- One-hand lever of a DN150 valve, which also houses its latch.
- Datum: stem axis (x = 0) and the body's pad (z = 0).
- Drive hub: 12 splines, 28 to 36 mm across, z 16.5 to 37; 38 mm flange below. M8 screw with 24 mm washer above, under a 38 mm snap cap.
- Fixed plate, 13 mm high: rear groove at radii 27 to 34, floor at z 4; open track beyond radius 37. Both end a 90° swing.
- Pawl: 47 mm wide, 6 mm pin at x 84, z 28.5; its 12 mm spring pushes up at x 58, z 50.5.
- Trigger: 23 mm wide, 6 mm pin at x 216.5, z 17; swings 8.5°.
- Lock knob: 12 mm barrel at x 137, seat at z 56; it turns 90° with clicks. Its 15.5 mm spring pushes up at z 50.5 from a 20 mm E-clip on the barrel, top at z 43.5; the knob lifts 0.7 mm.
- Load: 90 Nm, at most 350 N at mid-hand.
- Reach 370 mm; height 92 mm.
- 5,000 a year.

The reach comes first. A hand on the end of a 330 mm lever pulls at about 285 mm, so 90 Nm takes 316 N.

High-impact PVC survives knocks, and one moulding can hold the whole latch. It is an open-bottomed shell with walls of 3.5 to 5 mm, thickening to 7 mm behind the raised side panels near the grip: a 108 mm dome over the plate, a tapering arm and a grip 32.5 mm wide. Pawl, trigger and springs go in from below; side slides form the pin holes.

The splined socket sits in a boss under the dome, below the screw's well. Two dogs opposite the arm meet the plate's stops. Sharing equally at radii of about 31 and 41 mm, each takes 1,250 N. Curved walls brace them, with 7 mm radii at their roots.

Grooves in the knob's seat give the clicks, and raised marks stop its wing.

The open section is the price of simple moulding: I expect the grip to move 8 to 10 mm at full torque, and the dogs' roots to come close to yield.

The model, in build123d:

```python
"""Handle."""

from math import asin, cos, degrees, radians, tan
from build123d import *

DRAFT, CORE_DRAFT = 1, 0.6
PLAY, TIGHT, BARB = 0.2, 0.05, 0.2  # running fit; press fit, and the height of the bead or barb that secures it
SLOPE = tan(radians(CORE_DRAFT))
PLATE_T = 13
TRACK_R = 37
RIM_GROOVE, GROOVE_END = (27, 34), 9  # radii of the rear groove, and how far it runs past the axes
GROOVE_DEPTH, GROOVE_R = 9, 1
TEETH_H = 10.5
STOP_R = 3
DOME_R, DOME_H, DOME_TOP_R, SKIRT_H = 54, 57, 23, 15
ARM_X, ARM_Z, CHEEK_X, LEVER_L, GRIP_W, GRIP_TOP, GRIP_R = 187, 4, 246, 330, 32.5, 51.5, 4
ARM_PLAN, ARM_BACK = [(0, 31), (110, 24.4), (190, 17.3)], [(0, 52.5), (100, 55.5), (ARM_X, 54)]
PANEL_PLAN = [(0, 30.4), (200, 19.2)]
PANEL_SIDE = [(105, 52.5), (150, 51), (177, 45), (185.5, 35), (178, 24), (158, 14), (130, 6.5), (105, 5)]
CHEEK_PLAN = [(170, 17.8), (250, 17.8)]
CHEEK_TOP, CHEEK_FOOT = [(CHEEK_X, 29), (175, 28), (175, ARM_Z)], [(ARM_X, ARM_Z), (218, 9), (CHEEK_X, 17)]
GRIP_PLAN = [(ARM_X - 5, GRIP_W / 2), (LEVER_L, GRIP_W / 2)]
GRIP_FOOT = [(ARM_X - 5, 21), (CHEEK_X, 21), (278, 23.5), (307, 28), (315, 27.5), (325, 24), (LEVER_L + 1, 23.5)]
PIN_D = 6
PAWL_PIN = (84, 28.5)
TRIGGER_PIN = (216.5, 17)
PAWL_PIN_L = 50
TRIGGER_PIN_L = 32
WALL, GRIP_WALL, RIB_T, RIB_Z, ROOF_Z = 4.5, 3.5, 3, PLATE_T + 1.5, 50.5
WELL_D, WELL_Z, SOCKET_Z, SCREW_HOLE = 38, 42, 37, 9
DOME_RIBS, STAY_ANGLE, STAY_T = (80, 130, 180, 230, 280), 30.5, 5.3
DOG_W, DOG_Z, DOG_T, DOG_PLAY = 7.5, 1, 5, 0.5  # two dogs end the travel: width and foot of the outer, thickness of the inner
BRACE_R, BRACE_T, DOG_ROOT = 39, 4, 7  # the wall that braces the outer dog, and the radius at both dogs' roots
DRIVE_HUB_D = 28
SPLINES = 12
SPLINE_W = 3.6
SPLINE_R = 18
FLANGE_Z, FLANGE_R, FLANGE_T = PLATE_T + 1, 19, 2.5
SHELL = 3
SWING = 8.5
NOSE_Z = TEETH_H + 0.5
TRIGGER_TOP = 31.5
REST_X, STOP_X = 166, 310  # ribs that end the trigger's swing
KNOB_X = 137
KNOB_Z = 56
KNOB_D = 18
LOBE_X = 12
LOBE_R = 3.7
MARK_W = 3
HOLD, LOCK = 45, 90  # the knob's settings that hold the pawl clear, and that block it
DETENT_H, DETENT_RAMP, KNOB_LIFT = 0.5, 30, 0.7
BARREL_D = 12
E_CLIP_T = 1.2
E_CLIP_Z = 42.3
SPRING_X, SPRING_Z = 58, NOSE_Z + SHELL
PAWL_SPRING = (1.4, 12, ROOF_Z - SPRING_Z)  # wire, outside and fitted length
KNOB_SPRING = (1.2, 15.5, ROOF_Z - E_CLIP_Z - E_CLIP_T)


def mirrored(half):
    """The whole outline of a shape that is symmetric about its first axis."""
    return [(u, -v) for u, v in half] + half[::-1]


def trough(inner, outer, mouth, floor):
    """Section of a drafted ring pocket."""
    lean = abs(floor - mouth) * tan(radians(DRAFT))
    corners = [(inner, mouth), (outer, mouth), (outer - lean, floor), (inner + lean if inner else 0, floor)]
    return corners if floor > mouth else corners[::-1]


def bead(r, mouth, inward, barb=BARB):
    """Wall of a cap's skirt or of its seat, from the mouth inward: lead-in, throat and bead."""
    return [(r + barb * rise, mouth + inward * barb * depth) for rise, depth in ((1, 0), (0, 3), (0, 5), (1, 8), (1, 11), (0, 14))]


def splines(play):
    """The drafted splines by which the handle turns its hub."""
    grow = play + (SOCKET_Z - FLANGE_Z) * SLOPE
    with BuildPart() as splined:
        with BuildSketch(Plane.XY.offset(FLANGE_Z)):
            Circle(DRIVE_HUB_D / 2 + grow)
            with PolarLocations(0, SPLINES, 180 / SPLINES):
                Rectangle(SPLINE_R + grow, SPLINE_W + 2 * grow, align=(Align.MIN, Align.CENTER))
        extrude(amount=SOCKET_Z - FLANGE_Z, taper=CORE_DRAFT)
    return splined.part


def dome(inset):
    """The handle's dome, or with an inset the room under it."""
    r = DOME_R - inset
    with BuildPart() as hub:
        with BuildSketch(Plane.XZ):
            with BuildLine():
                skirt = Line((r, 0), (r - SKIRT_H * tan(radians(DRAFT)), SKIRT_H))
                crown = TangentArc(skirt @ 1, (DOME_TOP_R - inset / 3, DOME_H - inset), tangent=skirt % 1)
                Polyline(crown @ 1, (0, DOME_H - inset), (0, 0), (r, 0))
            make_face()
        revolve()
    return hub.part


def prism(plan, z=ARM_Z):
    """A drafted block that rises from a symmetric plan."""
    with BuildPart() as block:
        with BuildSketch(Plane.XY.offset(z)):
            Polygon(*mirrored(plan))
        extrude(amount=DOME_H)
        draft(block.faces().filter_by(Axis.Z, reverse=True), Plane.XY.offset(z), DRAFT)
    return block.part


def dog_wall(r, thickness, dog_w):
    """A curved wall that ties the rear ribs, and runs into a stop dog with a radius on each side."""
    with BuildPart() as wall:
        with BuildSketch(Plane.XY.offset(PLATE_T + DOG_PLAY)):
            SlotArc(Edge.make_circle(r, start_angle=DOME_RIBS[1], end_angle=DOME_RIBS[-2]), thickness)
        extrude(amount=DOME_H, taper=-CORE_DRAFT)
        with BuildSketch(Plane.YZ), Locations((0, PLATE_T + DOG_PLAY + DOG_ROOT)), GridLocations(DOME_R + dog_w, 0, 2, 1):
            RectangleRounded(DOME_R, DOME_H, DOG_ROOT, align=(Align.CENTER, Align.MAX))
        extrude(amount=-DOME_R, mode=Mode.SUBTRACT)
    return wall.part


def handle_room():
    """The hollow under dome, arm and grip, less the bosses and ribs that hang in it."""
    lean = radians(SWING)
    squeezed = TRIGGER_PIN[1] + (TRIGGER_TOP - TRIGGER_PIN[1]) / cos(lean) + (STOP_X + RIB_T / 2 - TRIGGER_PIN[0]) * tan(lean)
    dog_r = RIM_GROOVE[1] - DOG_PLAY
    with BuildPart() as room:
        add(prism([(x, y - WALL) for x, y in ARM_PLAN[:2]] + [(x, GRIP_W / 2 - GRIP_WALL) for x in (ARM_X, LEVER_L - GRIP_WALL)], 0))
        with BuildSketch(Plane.XZ):
            Polygon((0, 0), (LEVER_L, 0), (LEVER_L, GRIP_TOP - GRIP_R), (ARM_X - WALL, GRIP_TOP - GRIP_R), (REST_X, ROOF_Z), (0, ROOF_Z))
        extrude(amount=DOME_R, both=True, mode=Mode.INTERSECT)
        add(dome(WALL))
        add(dog_wall(dog_r - DOG_T / 2, DOG_T - DOG_PLAY, 2 * (GROOVE_END - PLAY)), mode=Mode.SUBTRACT)
        add(dog_wall(BRACE_R, BRACE_T, DOG_W - 2 * PLAY), mode=Mode.SUBTRACT)
        for angle in DOME_RIBS:
            with BuildSketch(Plane.XY.offset(RIB_Z)):
                Rectangle(DOME_R, RIB_T, rotation=angle, align=(Align.MIN, Align.CENTER))
        with BuildSketch(Plane.XY.offset(PLATE_T - GROOVE_DEPTH + DOG_PLAY)) as dog:  # one dog runs in the plate's groove
            Circle(dog_r)
            Circle(dog_r - DOG_T, mode=Mode.SUBTRACT)
            Rectangle(DOME_R, 2 * (GROOVE_END - PLAY), align=(Align.MAX, Align.CENTER), mode=Mode.INTERSECT)
            fillet(dog.edges().filter_by(GeomType.LINE).vertices(), GROOVE_R)
        with BuildSketch(Plane.XY.offset(DOG_Z)), Locations((-TRACK_R - DOG_PLAY, 0)):  # the other in its track
            RectangleRounded(DOME_R, DOG_W - 2 * PLAY, STOP_R - DOG_PLAY, align=(Align.MAX, Align.CENTER))
        for angle, side in ((STAY_ANGLE, Align.MIN), (-STAY_ANGLE, Align.MAX)):  # stays of the walls that hold the pawl
            with BuildSketch(Plane.XY.offset(FLANGE_Z)):
                Rectangle(DOME_R, STAY_T, rotation=angle, align=(Align.MIN, side))
        for x, z in ((REST_X, TRIGGER_TOP), (STOP_X, squeezed)):  # the trigger's stops
            with BuildSketch(Plane.XY.offset(z)), Locations((x, 0)):
                Rectangle(RIB_T, DOME_R)
        extrude(amount=DOME_H, taper=-CORE_DRAFT, mode=Mode.SUBTRACT)
        with BuildSketch(Plane.XZ):  # socket boss and the wall of the well
            Polygon(*trough(0, WELL_D / 2 + WALL, DOME_H, RIB_Z))
        revolve(mode=Mode.SUBTRACT)
        with Locations(Location((SPRING_X, 0, ROOF_Z), (180, 0, 0))):
            add(spring_cup(PAWL_SPRING, SHELL), mode=Mode.SUBTRACT)
        with Locations(Location((KNOB_X, 0, ROOF_Z), (180, 0, 0))):  # its rim meets the clip, and ends the knob's lift
            add(spring_cup(KNOB_SPRING, KNOB_SPRING[2] - KNOB_LIFT), mode=Mode.SUBTRACT)
    return room.part


def spring_cup(spring, depth):
    with BuildPart() as cup:
        with BuildSketch(Plane.XZ):
            Polygon(*trough(spring[1] / 2 + 0.5, spring[1] / 2 + 2.5, 0, depth))
        revolve()
    return cup.part


def detent(length):
    """The V-rib under the knob's skirt, or one of its grooves."""
    with BuildPart() as rib:
        with BuildSketch(Plane.YZ), Locations((0, KNOB_Z)):
            spread = 2 * DETENT_H / tan(radians(DETENT_RAMP))
            Polygon((0, -DETENT_H), (spread, DETENT_H), (-spread, DETENT_H))
        extrude(amount=length / 2, both=True)
    return rib.part


with BuildPart() as handle:
    with BuildSketch(Plane.XZ):  # arm
        with BuildLine():
            ThreePointArc(*ARM_BACK)
            Polyline(ARM_BACK[-1], (ARM_X, 0), (0, 0), ARM_BACK[0])
        make_face()
    extrude(amount=DOME_R, both=True)
    add(prism(ARM_PLAN), mode=Mode.INTERSECT)
    fillet(handle.edges().filter_by(lambda e: e.center().Z > ROOF_Z and e.center().X > WALL), 2)
    with BuildPart():  # cheeks for the trigger's pin
        with BuildSketch(Plane.XZ) as cheek:
            with BuildLine():
                ThreePointArc(*CHEEK_FOOT)
                Polyline(CHEEK_FOOT[-1], *CHEEK_TOP, CHEEK_FOOT[0])
            make_face()
            fillet(cheek.vertices().group_by(Axis.X)[-1], 3)
        extrude(amount=DOME_R, both=True)
        add(prism(CHEEK_PLAN), mode=Mode.INTERSECT)
    with BuildPart() as panels:  # raised side panels
        with BuildSketch(Plane.XZ):
            with BuildLine():
                Spline(*PANEL_SIDE)
                Line(PANEL_SIDE[0], PANEL_SIDE[-1])
            make_face()
        extrude(amount=DOME_R, both=True)
        add(prism(PANEL_PLAN), mode=Mode.INTERSECT)
        fillet(panels.edges().sort_by(SortBy.LENGTH)[-2:], 1.5)
    with BuildPart() as grip:
        add(prism(GRIP_PLAN))
        split(bisect_by=Plane.XY.offset(GRIP_TOP), keep=Keep.BOTTOM)
        fillet(grip.edges().filter_by(lambda e: e.center().Z > SKIRT_H and e.center().X > ARM_X), GRIP_R)
        with BuildSketch(Plane.XZ):
            with BuildLine():
                Spline(*GRIP_FOOT)
                Polyline(GRIP_FOOT[0], (GRIP_FOOT[0][0], 0), (GRIP_FOOT[-1][0], 0), GRIP_FOOT[-1])
            make_face()
        extrude(amount=DOME_R, both=True, mode=Mode.SUBTRACT)
    add(dome(0))
    fillet(handle.edges(Select.NEW).filter_by(lambda e: e.center().Z > ARM_Z + 1), 3)
    with BuildSketch(Plane.XY.offset(ROOF_Z)), Locations((KNOB_X, 0)):  # the knob's seat, and the marks that stop its wing
        Circle(KNOB_D / 2)
    extrude(amount=KNOB_Z - ROOF_Z)
    with Locations(*[Location((KNOB_X, 0, 0), angle) for angle in (0, HOLD, LOCK)]):
        add(detent(KNOB_D - 1), mode=Mode.SUBTRACT)
    gap = 2 * degrees(asin((LOBE_R + MARK_W / 2) / (2 * LOBE_X)))
    with BuildPart() as marks:
        with BuildSketch(Plane.XY.offset(ROOF_Z)), Locations((KNOB_X, 0)), PolarLocations(0, 2):
            SlotArc(Edge.make_circle(LOBE_X, start_angle=LOCK + gap, end_angle=180 - gap), MARK_W)
        extrude(amount=KNOB_Z + MARK_W - ROOF_Z)
        fillet(marks.edges().group_by(Axis.Z)[-1], 0.8)
    add(handle_room(), mode=Mode.SUBTRACT)
    add(splines(-TIGHT / 2), mode=Mode.SUBTRACT)
    with BuildSketch(Plane.XZ):  # room for the hub's flange, well for the screw, and the cap's seat
        Polygon(*trough(0, FLANGE_R + 1.5, 0, FLANGE_Z + FLANGE_T + 0.5))
        Polygon((0, WELL_Z), (WELL_D / 2 - 0.1, WELL_Z), *bead(WELL_D / 2, DOME_H, -1)[::-1], (0, DOME_H))
        Rectangle(SCREW_HOLE / 2, DOME_H, align=Align.MIN)
    revolve(mode=Mode.SUBTRACT)
    with Locations((KNOB_X, 0, KNOB_Z)):
        Hole((BARREL_D + PLAY) / 2, 2 * WALL)
    with BuildSketch(Plane.XZ), Locations(PAWL_PIN, TRIGGER_PIN):
        Circle((PIN_D - TIGHT) / 2)
    extrude(amount=DOME_R, both=True, mode=Mode.SUBTRACT)
    for pin, length in ((PAWL_PIN, PAWL_PIN_L), (TRIGGER_PIN, TRIGGER_PIN_L)):  # recesses round the pins' ends
        with Locations((pin[0], 0, pin[1])), GridLocations(0, length + WALL - 1, 1, 2):
            Cylinder(PIN_D / 2 + 1, WALL, rotation=(90, 0, 0), mode=Mode.SUBTRACT)

result = handle.part
```
